- Front foot board of a chest of drawers, tying the two front posts together at floor level.
- Datum: the left post's inner face, and the posts' feet, which stand 3 mm above the floor.
- The posts' inner faces are 784 mm apart. The joints must be made with a screwdriver, with nothing showing in front.
- The lowest drawer front hangs above it, its lower corners 121 mm above the datum.
- A vacuum nozzle 300 mm wide and 40 mm high must pass under the middle.
- A name badge, 103 x 30 mm, is stuck on the front, 28 mm from the left post and with its lower edge 61 mm up. It needs a flat face.
- A climbing child may stand on the middle of the upper edge: 300 N.
- Wet mopping; white like the posts; 1,500 a year.

A straight board at floor level would stop the nozzle, so the lower edge is a long arch, 49 mm high at the middle and 52 mm above the floor. I rout it from an 18 mm planed pine board, with the grain along its length, and paint it white.

The board is 119 mm high, which leaves 2 mm under the drawer front's corners and 70 mm of wood over the arch. A child standing there gives 300 x 784 / 4 / (18 x 70² / 6) = 4 N/mm², which is low for pine.

Each end has a cam 34 mm in, bored from the back so the front stays clean, and two dowels 64 mm apart. The arch stops 30 mm short of each end. That leaves solid wood round the lower dowel, whose hole is 18 mm deep. The front edges are eased by 2 mm to hold the paint.

The part in FreeCAD (millimetres):

```python
"""Plinth, drawn lying on its back.

x = 0 is the middle of its length, 392 mm from the left post's inner face;
y = 0 is its foot, level with the posts' feet; z = 0 is its back face.
"""

import math

import FreeCAD as App
import Part
from FreeCAD import Vector

TOP_W = 900
PROUD = 3
POST_W = 55
PLINTH_TOP = 122
ARCH_H, FOOT_W, KNEE_W, KNEE_H = 49, 30, 35, 29
BOARD = 18  # thickness
EASE = 2
CAM_D = 15
CAM_DEPTH = 13.5
CAM_EDGE = 34
CAM_BORE = CAM_D + 0.2
BOLT_BORE = 8
DOWEL_D = 8
DOWEL_DEPTH = 18
DOWEL_PITCH = 32
GLIDE_H = 3
PLINTH_JOINT = 64  # above the plinth's foot
SIDES = (-1, 1)
HALF_W = TOP_W / 2 - PROUD
OPEN_W = 2 * (HALF_W - POST_W)
PLINTH_H = PLINTH_TOP - GLIDE_H


def cam_ends(body, length, y, spread, dowel_depth=DOWEL_DEPTH):
    """Bolt bore and dowel bores in a board's ends, and cam bores in its z = 0 face."""
    for s in SIDES:
        end = Vector(s * length / 2, y, BOARD / 2)
        inward = Vector(-s, 0, 0)
        bolt = Part.makeCylinder(BOLT_BORE / 2, CAM_EDGE, end, inward)
        cam = Part.makeCylinder(
            CAM_BORE / 2, CAM_DEPTH, Vector(s * (length / 2 - CAM_EDGE), y, 0)
        )
        body = body.cut(bolt).cut(cam)
        for t in SIDES:
            dowel = Part.makeCylinder(
                DOWEL_D / 2, dowel_depth, end + Vector(0, t * spread / 2, 0), inward
            )
            body = body.cut(dowel)
    return body


def plinth_outline():
    end = OPEN_W / 2
    foot, knee = end - FOOT_W, end - FOOT_W - KNEE_W
    # the knee arcs run tangent into the arch
    rise = ARCH_H - KNEE_H
    arch_r = (knee**2 + rise**2) / (2 * rise)
    knee_r = arch_r * (KNEE_W**2 + KNEE_H**2) / (2 * (KNEE_H * (arch_r - rise) - KNEE_W * knee))
    chord = math.hypot(KNEE_W, KNEE_H)
    sag = knee_r - math.sqrt(knee_r**2 - (chord / 2) ** 2)
    mid_x = (foot + knee) / 2 + sag * KNEE_H / chord
    mid_y = KNEE_H / 2 + sag * KNEE_W / chord
    arcs = [
        Part.Arc(Vector(-foot, 0, 0), Vector(-mid_x, mid_y, 0), Vector(-knee, KNEE_H, 0)),
        Part.Arc(Vector(-knee, KNEE_H, 0), Vector(0, ARCH_H, 0), Vector(knee, KNEE_H, 0)),
        Part.Arc(Vector(knee, KNEE_H, 0), Vector(mid_x, mid_y, 0), Vector(foot, 0, 0)),
    ]
    straights = Part.makePolygon([
        Vector(foot, 0, 0),
        Vector(end, 0, 0),
        Vector(end, PLINTH_H, 0),
        Vector(-end, PLINTH_H, 0),
        Vector(-end, 0, 0),
        Vector(-foot, 0, 0),
    ])
    return Part.Wire([arc.toShape() for arc in arcs] + straights.Edges)


plinth = Part.Face(plinth_outline()).extrude(Vector(0, 0, BOARD))
front_edges = [e for e in plinth.Edges if all(v.Z > BOARD / 2 for v in e.Vertexes)]
plinth = plinth.makeFillet(EASE, front_edges)

result = cam_ends(plinth, OPEN_W, PLINTH_JOINT, 2 * DOWEL_PITCH)
Part.show(result)
```
